The wrist housing joins a robot's forearm to the tilting hand and holds the tilt drive. Origin: wrist centre; x runs back along the forearm, y right.

- Forearm flange at x = 672: spigot 176 x 6, sixteen M10 on a 212 circle.
- Hand: turns ±120° about y. It is 232 wide, and its rim swings back to x = 216.
- Reducer on y: flange 260, seated at y = 150; body 216.
- Left bearing on y: 80 x 125 x 22, from y = -150 to -172, with a 100 mm seal inside it.
- Idler at x = 189: bearing 52 x 15, from y = 155 to 170.
- Motor at x = 345: its round plate seats at y = 137 with a 174 spigot; the motor reaches to y = -78.
- Covers over gears and cables meet it at y = ±178.

The 360 kg load acts up to 0.68 m from the wrist centre. Everything inside must stay dry.

Gravity on the load bends the forearm joint with 3.53 kN x (0.672 + 0.68) = 4.8 kN m. Over sixteen screws on 212 that is 4 x 4,800 / (16 x 0.212) = 5.7 kN for the worst one.

The housing is a fork in front, a motor room in the middle and a round neck behind. I cast it in ductile iron round cores, which keeps both fork arms and their bearing seats in one rigid piece, and mill the seats from the sides and the rear.

The slot is 256 wide and ends at x = 230, so the hand has 12 a side and 14 behind. Each arm is 50 thick. Both carry shallow trays, one for the gears and one for a loop of cable, inside flat rims 24 wide for the covers.

Behind the motor the walls are about 20. Toward the flange they grow to about 42, which gives the M10 threads solid metal. Cables pass from the motor room to the left tray by a long opening.

The model, in build123d:

```python
"""Wrist housing."""

import functools
import math
from typing import NamedTuple
from build123d import *

SHOULDER_X, SHOULDER_Z = -325, 900
ARM_LENGTH = 1130            # lower arm and tie rod
FOREARM_Z = 260              # axis 4 above the elbow
FOREARM_LENGTH = 1353        # elbow to wrist centre
LEAN, RISE = 20, 18          # lower arm back, forearm up
STOCK = 3                    # left on cast faces that are machined
DRAFT = 0.03                 # slope of cored holes and bosses
LEAD_IN = 0.8                # chamfer on seats and spigots
BORE_PLAY = 0.12             # on a seat over 200 that takes a bought spigot
REAMER_ROOM = 0.5            # drilled beyond a reamed hole
BACKLASH = 0.06              # off the thickness of each tooth
DOWEL = (8, 20)
DOWEL_DEPTH = 12
ZERO_HOLE = (6, 8)           # each axis has a pair, which takes the two pins of a gauge at its zero
PITCH = {3: 0.5, 4: 0.7, 5: 0.8, 6: 1, 8: 1.25, 10: 1.5, 12: 1.75, 16: 2, 20: 2.5}
FINE_PITCH = 1.5             # of the grease plugs and the user's socket
TAP_DRILL = {3: 2.5, 4: 3.3, 5: 4.2, 6: 5, 8: 6.8, 10: 8.5, 12: 10.2, 16: 14, 20: 17.5}
CLEARANCE = {3: 3.4, 4: 4.5, 5: 5.5, 6: 6.6, 8: 9, 10: 11, 12: 13.5, 16: 17.5}
COUNTERBORE = {5: 10, 6: 11, 8: 15, 10: 18, 12: 20, 16: 26}
COUNTERSINK = 2.24           # ISO 10642 head, times the thread
X, Y, Z = Vector(1, 0, 0), Vector(0, 1, 0), Vector(0, 0, 1)
SIDES = (-1, 1)              # left, right


def frame(at, out, x=None):
    """A place whose z points along out."""
    return Location(Plane(origin=at, x_dir=x or (Z if abs(out.X) > 0.99 else X), z_dir=out))


def point(place, *p):
    return (place * Location(Vector(*p))).position


def heading(place, way):
    return point(place, way) - place.position


def polar(r, angle, z=0):
    return Vector(r * math.cos(math.radians(angle)), r * math.sin(math.radians(angle)), z)


def radial(spot, centre=Vector()):
    """A place at the spot whose x points away from the centre."""
    return Pos(spot) * Rot(0, 0, math.degrees(math.atan2(spot.Y - centre.Y, spot.X - centre.X)))


def ring(circle, count, z=0, start=0):
    """Even spots on a bolt circle."""
    return [polar(circle / 2, start + 360 * k / count, z) for k in range(count)]


def outline(corners):
    """A face through corners (u, v) or (u, v, radius)."""
    spots, runs = [Vector(c[0], c[1]) for c in corners], []
    for k, c in enumerate(corners):
        p = spots[k]
        if len(c) < 3:
            runs.append([p])
            continue
        a, b = (spots[k - 1] - p).normalized(), (spots[(k + 1) % len(spots)] - p).normalized()
        half = math.acos(a.dot(b)) / 2
        leg, crown = c[2] / math.tan(half), c[2] / math.sin(half) - c[2]
        runs.append([p + a * leg, p + (a + b).normalized() * crown, p + b * leg])
    edges = []
    for run, following in zip(runs, runs[1:] + runs[:1]):
        edges += [Edge.make_three_point_arc(*run)] if len(run) == 3 else []
        edges.append(Edge.make_line(run[-1], following[0]))
    face = Face(Wire(edges))
    return face if face.normal_at().Z > 0 else -face


def oval(circles, grow=0):
    """The taut line round circles (x, radius) that stand on the x axis."""
    circles = [(x, r + grow) for x, r in circles]
    tilt = [math.degrees(math.acos((a[1] - b[1]) / (b[0] - a[0]))) for a, b in zip(circles, circles[1:])]
    arcs = [(circles[-1], -tilt[-1], tilt[-1])]
    arcs += [(circles[k], tilt[k], tilt[k - 1]) for k in range(len(circles) - 2, 0, -1)]
    arcs += [(circles[0], tilt[0], 360 - tilt[0])]
    arcs += [(circles[k], -tilt[k - 1], -tilt[k]) for k in range(1, len(circles) - 1)]
    runs = [[X * x + polar(r, t) for t in (a, (a + b) / 2, b)] for (x, r), a, b in arcs]
    return Wire([e for run, following in zip(runs, runs[1:] + runs[:1]) for e in (Edge.make_three_point_arc(*run), Edge.make_line(run[-1], following[0]))])


def obround(length, width):
    return Face(oval([((width - length) / 2, width / 2), ((length - width) / 2, width / 2)]))


def disc(d):
    return Face(Wire.make_circle(d / 2))


def slab(face, low, high, place=Location(), edge=0, ends=(0, -1)):
    """The face drawn out along the z of place, with the edges of its ends rounded."""
    with BuildPart() as part:
        extrude(Pos(0, 0, low) * face, high - low, dir=Z)
        if edge:
            fillet([e for end in ends for e in part.edges().group_by(Axis.Z)[end]], edge)
    return place * part.part


def across(face, y0, y1, edge=0, ends=(0, -1)):
    """A side outline (x, z) drawn out from y0 to y1; end 0 is the one at y1."""
    return slab(face, -max(y0, y1), -min(y0, y1), Location(Plane.XZ), edge, ends)


def turned(profile, place=Location()):
    """A profile of (r, z) or (r, z, fillet) revolved about the z of place."""
    with BuildPart() as part:
        revolve(Plane.XZ * outline(profile), Axis.Z)
    return place * part.part


def flowing(rows, count=24):
    """Rows at even steps, on curves that pass through the given rows and never overshoot them."""
    steps = [math.hypot(b[0] - a[0], max(abs(v - u) for u, v in zip(a[1:5], b[1:5]))) for a, b in zip(rows, rows[1:])]
    rates = [[(v - u) / h for u, v in zip(a, b)] for a, b, h in zip(rows, rows[1:], steps)]
    slopes = [rates[0], *([2 * p * q / (p + q) if p * q > 0 else 0 for p, q in zip(a, b)] for a, b in zip(rates, rates[1:])), rates[-1]]
    out = []
    for i in range(count):
        s, k = i * sum(steps) / (count - 1), 0
        while k < len(steps) - 1 and s > steps[k]:
            s, k = s - steps[k], k + 1
        t, h = s / steps[k], steps[k]
        out.append([(1 + 2 * t) * (1 - t) ** 2 * a + t * (1 - t) ** 2 * h * p + t * t * (3 - 2 * t) * b + t * t * (t - 1) * h * q
                    for a, b, p, q in zip(rows[k], rows[k + 1], slopes[k], slopes[k + 1])])
    return out


def section(u0, u1, v0, v1, r, r1=None):
    """A rectangle with corners of r at u0 and of r1 at u1, drawn as cubic curves, which loft to plainer faces."""
    runs = []
    for (u, v), a, b, size in (((u0, v0), Y, X, r), ((u1, v0), -X, Y, r1 or r), ((u1, v1), -Y, -X, r1 or r), ((u0, v1), X, -Y, r)):
        runs.append([Vector(u, v) + way * size for way in (a, a * 0.448, b * 0.448, b)])
    return Face(Wire([e for run, following in zip(runs, runs[1:] + runs[:1]) for e in (Edge.make_bezier(*run), Edge.make_bezier(run[-1], following[0]))]))


def lofted(rows, plane=Plane.XY):
    """A smooth solid through rows (station, u0, u1, v0, v1, corner radius[, corner radius at u1])."""
    with BuildPart() as part:
        loft([plane.offset(row[0]) * section(*row[1:]) for row in flowing(rows)])
    return part.part


def spaced(wire, count, z=0):
    return [wire.position_at((k / count + wire.edges()[0].length / 2 / wire.length) % 1) + Z * z for k in range(count)]


class Holes(NamedTuple):
    """Like holes, drilled from spots along way. A counterbore rises behind the spot."""
    spots: list
    way: Vector
    d: float
    depth: float
    thread: float = 0        # tapped so deep
    counterbore: tuple = ()  # diameter, height
    countersink: float = 0
    through: bool = False
    reamed: bool = False
    fine: bool = False

    @property
    def pitch(self):
        return FINE_PITCH if self.fine else PITCH[self.d]

    @property
    def tap_drill(self):
        return self.d - FINE_PITCH if self.fine else TAP_DRILL[self.d]

    def solids(self):
        r = self.d / 2
        if self.thread and not self.through:
            core = self.tap_drill / 2
            wall = [(r, 0), (r, -self.thread), (core, -self.thread), (core, -self.depth)]
        elif self.reamed and not self.through:
            wall = [(r, 0), (r, -self.depth), (r - 0.1, -self.depth), (r - 0.1, -self.depth - REAMER_ROOM)]
        else:
            wall = [(r, 0), (r, -self.depth)]
        if self.countersink:
            mouth = [(0, 1), (self.countersink / 2, 1), (self.countersink / 2, 0), (r, r - self.countersink / 2)]
        elif self.counterbore:
            mouth = [(0, self.counterbore[1]), (self.counterbore[0] / 2, self.counterbore[1]), (self.counterbore[0] / 2, 0), (r, 0)]
        else:
            mouth = [(0, 1), (r, 1)]
        cutter = turned(mouth + wall[1:] + [(0, wall[-1][1])])
        return [place * cutter for place in self.places()]

    def places(self):
        return [frame(p, -self.way, Plane(p, z_dir=self.way).x_dir) for p in self.spots]

    def listed(self):
        return [{"male": False, "d": self.d, "pitch": self.pitch, "from": p, "to": p + self.way * self.thread} for p in self.spots]


def tapped(spots, way, d, length, wall=0):
    """Tapped holes for screws that go in by length; through, if the wall is given."""
    if wall:
        return Holes(spots, way, d, wall + 1, wall, through=True)
    return Holes(spots, way, d, length + 5 * PITCH[d], length + 2 * PITCH[d])


def dowel_seat(at):
    """A dowel stands at a place in a joint's face, whose z points out of the part that it is pressed into."""
    return Holes([at.position], heading(at, -Z), DOWEL[0], DOWEL_DEPTH, reamed=True)


def zero_hole(spot, way):
    return Holes([Vector(spot)], way, *ZERO_HOLE, reamed=True)


class Screws(NamedTuple):
    """Like screws. Their heads bear at spots, and they pass through grip before their thread holds."""
    d: int
    length: int
    grip: float
    spots: list
    way: Vector = -Z
    sunk: float = 0          # height of the counterbore
    flush: bool = False      # countersunk

    def at(self, place):
        return self._replace(spots=[point(place, p) for p in self.spots], way=heading(place, self.way))

    def holes(self, depth=None):
        return Holes(self.spots, self.way, CLEARANCE[self.d], (depth or self.grip) + 1, through=True,
                     counterbore=(COUNTERBORE[self.d], self.sunk) if self.sunk else (), countersink=COUNTERSINK * self.d * self.flush)

    def threads(self, wall=0):
        return tapped([p + self.way * self.grip for p in self.spots], self.way, self.d, self.length - self.grip, wall)

    @property
    def name(self):
        return f"{'Flush screw' if self.flush else 'Screw'} M{self.d}x{self.length}"


class Seat(NamedTuple):
    """A face at place, and bores below it: steps of (diameter, depth). The casting has them cored STOCK smaller."""
    place: Location
    steps: list
    through: bool = True     # the last step has no floor
    rise: float = STOCK + 1  # how far above the face the first step is cleared

    def solids(self, stock=0):
        profile = [(0, self.rise), (self.steps[0][0] / 2 - stock, self.rise)]
        for k, (d, depth) in enumerate(self.steps):
            last = k == len(self.steps) - 1
            floor = -depth + (0 if last and self.through else stock)
            lead, top = LEAD_IN * (k > 0 and not stock), profile[-1][1]
            profile += [(d / 2 - stock + lead, top)] * (k > 0) + [(d / 2, top - lead)] * bool(lead) + [(d / 2 - stock - DRAFT * (top - floor) * bool(stock), floor)]
        return [turned(profile + [(0, profile[-1][1])], self.place)]


class Rim(NamedTuple):
    """A flat band of that width inside an oval, faced at place."""
    place: Location
    circles: list
    width: float

    def solids(self, stock=0):
        hole = [oval(self.circles, -self.width - 2)] if self.width + 2 < min(r for _, r in self.circles) else []
        return [] if stock else [slab(Face(oval(self.circles, 2), hole), 0, STOCK + 1, self.place)]


def cutters(features, *stock):
    return [solid for feature in features for solid in feature.solids(*stock)]


class Gear(NamedTuple):
    """Spur teeth of 20 degrees, from z = low to high, with a tooth on +x."""
    # The steel is hardened and tempered to 330 HB before it is cut, and the teeth are finish-hobbed last, to grade 6 of ISO 1328: no quench distorts them.
    # Their flanks see 750 MPa at most at the drives' peak, and bear 790 for good. They are not carburised and ground
    module: float
    teeth: int
    low: float
    high: float

    @property
    def pitch(self):
        return self.module * self.teeth / 2

    @property
    def tip(self):
        return self.pitch + self.module

    def face(self):
        slope = math.radians(20)
        base, root = self.pitch * math.cos(slope), self.pitch - 1.25 * self.module
        start, edges = max(base, root), []

        def half_tooth(r):
            roll = math.acos(min(base / r, 1))
            return 90 / self.teeth - math.degrees(BACKLASH / 2 / self.pitch + math.tan(roll) - roll - math.tan(slope) + slope)

        for k in range(self.teeth):
            middle, following = 360 * k / self.teeth, 360 * (k + 1) / self.teeth
            flanks = [[polar(r, middle + side * half_tooth(r)) for r in (start, 0.6 * start + 0.4 * self.tip, self.tip)] for side in SIDES]
            feet = [polar(root, middle + side * half_tooth(start)) for side in SIDES]
            edges += ([Edge.make_line(feet[0], flanks[0][0])] if start > root else []) + [Edge.make_three_point_arc(*flanks[0]), Edge.make_line(flanks[0][-1], flanks[1][-1])]
            edges += [Edge.make_three_point_arc(*flanks[1][::-1])] + ([Edge.make_line(flanks[1][0], feet[1])] if start > root else [])
            edges.append(Edge.make_line(feet[1], polar(root, following - half_tooth(start))))
        return Face(Wire(edges))


SHOULDER = Pos(SHOULDER_X, 0, SHOULDER_Z)
ARM = SHOULDER * Rot(0, LEAN, 0)                     # lower arm along z
TOP = Pos(0, 0, ARM_LENGTH)
ELBOW = ARM * TOP * Rot(0, RISE - LEAN, 0)           # forearm along -x
WRIST = ELBOW * Pos(-FOREARM_LENGTH, 0, FOREARM_Z)


class Reducer(NamedTuple):
    """A cycloidal reducer with its own main bearings and seal. The case flange seats at z = 0."""
    flange: tuple            # radius, thickness
    body: tuple              # radius, from, to
    carrier: tuple           # radius, from, to
    input: tuple             # bore radius, radius, from, to

    @property
    def waist(self):
        """The z range of the pin ring."""
        low, high = self.body[1:]
        return low + 0.35 * (high - low), low + 0.6 * (high - low)


REDUCER_5 = Reducer((130, 20), (108, -40, 21), (96, -38, 19), (0, 30, -30, 28))
RING_FIT = 0.02                        # interference of a bearing's ring: m5 on the shaft, N7 in the housing


class Bearing(NamedTuple):
    bore: float
    outside: float
    width: float

    @property
    def shaft(self):
        return self.bore + (RING_FIT if self.bore > 30 else RING_FIT / 2)        # k5 in a small bearing

    @property
    def housing(self):
        return self.outside - RING_FIT


B_6205 = Bearing(25, 52, 15)
B_6016 = Bearing(80, 125, 22)
HAND_SEAL = (80, 100, 10)
FLOAT = 0.5                            # room beside a bearing whose shaft a reducer locates


def on_forearm(x, out=X):
    """A place on axis 4, in the frame of the elbow housing."""
    return frame((x, 0, FOREARM_Z), out)


SHAFT_FRONT = -449
WRIST_BACK = 672
AT_TUBE = on_forearm(SHAFT_FRONT, -X)
TUBE_LENGTH = FOREARM_LENGTH - WRIST_BACK + SHAFT_FRONT
TUBE_FLANGE = (118, 18)
TUBE_SPIGOT = (176, 6)
TUBE_CIRCLE = 212
TUBE_SCREWS = Screws(10, 35, TUBE_FLANGE[1], ring(TUBE_CIRCLE, 16, TUBE_LENGTH - TUBE_FLANGE[1], 11.25), Z)
TUBE_DOWEL = frame((TUBE_CIRCLE / 2, 0, TUBE_LENGTH), -Z)
FORK_IN, FORK_OUT, GEAR_Y = 128, 178, 176
WHEEL_5, IDLER, PINION_5 = Gear(3, 55, 0, 20), Gear(3, 71, 0, 20), Gear(3, 33, 43, 65)
IDLER_X = WHEEL_5.pitch + IDLER.pitch
MOTOR_5_X, MOTOR_5_Y = IDLER_X + IDLER.pitch + PINION_5.pitch, 132
AT_REDUCER_5 = frame(Y * 150, Y)
AT_IDLER = frame((IDLER_X, GEAR_Y, 0), Y)
AT_MOTOR_5 = frame((MOTOR_5_X, MOTOR_5_Y, 0), Y)
REDUCER_5_CIRCLE = 238
REDUCER_5_SCREWS = Screws(10, 25, 9, ring(REDUCER_5_CIRCLE, 12, 9, 15), sunk=12)
REDUCER_5_DOWEL = Pos(REDUCER_5_CIRCLE / 2, 0)
IDLER_SHOULDERS, IDLER_SEAT = (-6, 26 - FLOAT), B_6205.outside + RING_FIT
PLATE_R, PLATE_THICK, PLATE_SPIGOT = 105, 18, (174, 5)
PLATE_BOLTS = (188, 12, 15)                          # circle, count, first angle
PLATE_SCREWS = Screws(8, 25, PLATE_THICK - PLATE_SPIGOT[1], ring(*PLATE_BOLTS[:2], PLATE_THICK, PLATE_BOLTS[2]))
HAND_BEARING_Y = 150
GEAR_RIM = [(0, 161), (182, 160), (315, 140), (440, 104)]
CABLE_RIM = [(0, 146), (452, 138)]
RIM_WIDTH, TRAY_FLOOR = 24, 153
WRIST_ROWS = [(190, -150, 150, -138, 138, 30), (315, -150, 150, -132, 132, 36), (420, -148, 146, -122, 122, 56), (515, -138, 132, -120, 120, 92), (596, -122, 122, -120, 120, 114),
              (WRIST_BACK + STOCK, -120, 120, -120, 120, 118)]
WRIST_ROOM = [(252, -135, 124, -110, 110, 30), (325, -135, 124, -110, 110, 30), (420, -130, 122, -102, 102, 46), (515, -116, 110, -100, 100, 76), (590, -98, 98, -98, 98, 92),
              (636, -80, 80, -80, 80, 76), (WRIST_BACK + 6, -78, 78, -78, 78, 74)]
THROAT = [(-300, -FORK_IN), (230, -FORK_IN, 70), (230, FORK_IN, 70), (-300, FORK_IN)]
AT_GEAR_COVER, AT_CABLE_COVER = frame(Y * FORK_OUT, Y), frame(Y * -FORK_OUT, -Y)
GEAR_COVER_SCREWS = Screws(8, 25, 11, spaced(oval(GEAR_RIM, -12), 32, 11), sunk=22)
COVER_SPOTS = spaced(oval(GEAR_RIM, -12), 64)[7::32]
COVER_DOWELS = [radial(*COVER_SPOTS), Pos(COVER_SPOTS[1])]           # a diamond pin and a round one line up the idler's two bearings
AT_COUPLING = frame((180, 5 - TRAY_FLOOR, 78), -Y)
COUPLING_SCREWS = Screws(5, 12, 3, [Vector(0, 22 * s, 3) for s in SIDES])
CABLE_COVER_SCREWS = Screws(6, 25, 14, spaced(oval(CABLE_RIM, -12), 14, 14), sunk=30)
TUBE_IN_WRIST = WRIST.inverse() * ELBOW * AT_TUBE
WRIST_SEATS = [Rim(AT_GEAR_COVER, GEAR_RIM, RIM_WIDTH), Rim(AT_CABLE_COVER, CABLE_RIM, RIM_WIDTH),
               Seat(AT_REDUCER_5, [(2 * REDUCER_5.flange[0] + 4, 0), (2 * REDUCER_5.body[0] + BORE_PLAY, 23)]),
               Seat(AT_IDLER * Pos(0, 0, IDLER_SHOULDERS[0]), [(90, 0), (IDLER_SEAT, B_6205.width), (42, 19)], through=False),
               Seat(AT_MOTOR_5 * Pos(0, 0, PLATE_SPIGOT[1]), [(2 * PLATE_R + 2, 0), (PLATE_SPIGOT[0], 32)], rise=17),
               Seat(frame(Y * -(HAND_BEARING_Y + B_6016.width), -Y), [(164, 0), (B_6016.housing, B_6016.width), (HAND_SEAL[1], 40), (86, 45)]),
               Seat(frame(X * WRIST_BACK, X), [(250, 0), (TUBE_SPIGOT[0], TUBE_SPIGOT[1] + 1)], through=False)]
WRIST_HOLES = [GEAR_COVER_SCREWS.at(AT_GEAR_COVER).threads(), CABLE_COVER_SCREWS.at(AT_CABLE_COVER).threads(), REDUCER_5_SCREWS.at(AT_REDUCER_5).threads(23),
               PLATE_SCREWS.at(AT_MOTOR_5).threads(), TUBE_SCREWS.at(TUBE_IN_WRIST).threads(), COUPLING_SCREWS.at(AT_COUPLING).threads(), zero_hole((0, -163, CABLE_RIM[0][1]), -Z),
               *(dowel_seat(at) for at in (*(AT_GEAR_COVER * at for at in COVER_DOWELS), AT_REDUCER_5 * REDUCER_5_DOWEL, TUBE_IN_WRIST * TUBE_DOWEL))]


@functools.cache
def wrist_housing_body():
    with BuildPart() as part:
        add(lofted(WRIST_ROWS, Plane.YZ))
        add(slab(outline(THROAT), -200, 200), mode=Mode.SUBTRACT)
        add(across(Face(oval(GEAR_RIM)), FORK_IN - 0.5, FORK_OUT + STOCK, 18, (-1,)))
        add(across(Face(oval(CABLE_RIM)), -FORK_OUT - STOCK, 0.5 - FORK_IN, 18, (0,)))
        add(lofted(WRIST_ROOM, Plane.YZ), mode=Mode.SUBTRACT)
        add(across(Face(oval(GEAR_RIM, -RIM_WIDTH)), TRAY_FLOOR, 200, 2, (-1,)), mode=Mode.SUBTRACT)
        add(across(Face(oval(CABLE_RIM, -RIM_WIDTH)), -200, 5 - TRAY_FLOOR, 5, (0,)), mode=Mode.SUBTRACT)
        add(across(Pos(MOTOR_5_X, 0) * disc(2 * PLATE_R + 4), 106, 140))
        add(across(Pos(IDLER_X, 0) * disc(82), 140, GEAR_Y + IDLER_SHOULDERS[0] + STOCK))
        add(across(disc(156), -HAND_BEARING_Y - B_6016.width - STOCK, -140))
        add(across(Pos(410, 0) * obround(250, 130), -160, -90), mode=Mode.SUBTRACT)                # the leads pass here
    return part.part


body = wrist_housing_body()
seats = WRIST_SEATS
holes = WRIST_HOLES

with BuildPart() as part:
    add(body)
    add(cutters(seats), mode=Mode.SUBTRACT)
    if holes:
        add(cutters(holes), mode=Mode.SUBTRACT)

result = part.part
```
